- Seals a flat lid on the side of an electronics box that is hosed down with water and disinfectant.
- Lid and frame are both 150 × 205 with corners of 3 radius. The frame's opening leaves a rim 16 wide.
- Datum: middle of the lower edge, in mm. Six M4 screws at (±50, 8), (±50, 197) and (±67, 102.5).
- A steel sleeve round each screw, 7 across and 2 high, sets the gap between lid and frame.
- Both faces are 1.5 aluminium sheet, which bends if the seal is stiff.
- The lid comes off for service and must seal again.
- 200 a year, 0 to 40 °C.

Thin sheet between screws up to about 110 mm apart along the rim can't press down a solid rubber seal evenly. Closed-cell EPDM foam needs little force, takes in no water and suits disinfectant. It is 3 mm thick and squeezed to the sleeves' 2 mm. That third of its height makes up for some waviness in the sheet.

The gasket covers the full 16 mm rim, so it lines up by its edges and keeps about 4.6 mm of foam on each side of every screw hole. The holes are 6.7 mm, a little under the sleeves. They grip the sleeves, so gasket and sleeves go on as one piece and stay together when the lid comes off.

It is laser-cut in one piece, with no joints at the corners to leak. At 200 a year a cutting die would save little.

The model, in CadQuery:

```python
"""Control gasket."""

import cadquery as cq

FOAM = 3
CONTROL_L = 150
CONTROL_H = 205
SIDES = (1, -1)


def rounded(w, h, r):
    return cq.Workplane("XY").center(0, CONTROL_H / 2).rect(w, h).extrude(FOAM).edges("|Z").fillet(r)


GASKET_HOLE = 6.7
CASE_Y = CONTROL_L / 2
CASE_RIM = 16
CASE_SCREWS = [(s * 50, z) for s in SIDES for z in (CASE_RIM / 2, CONTROL_H - CASE_RIM / 2)] + [(s * (CASE_Y - CASE_RIM / 2), CONTROL_H / 2) for s in SIDES]
CASE_EDGE, CASE_WINDOW = (rounded(CONTROL_L - 2 * rim, CONTROL_H - 2 * rim, 3) for rim in (0, CASE_RIM))

screw_holes = cq.Workplane("XY").pushPoints(CASE_SCREWS).circle(GASKET_HOLE / 2).extrude(FOAM)

result = CASE_EDGE.cut(CASE_WINDOW).cut(screw_holes)
```
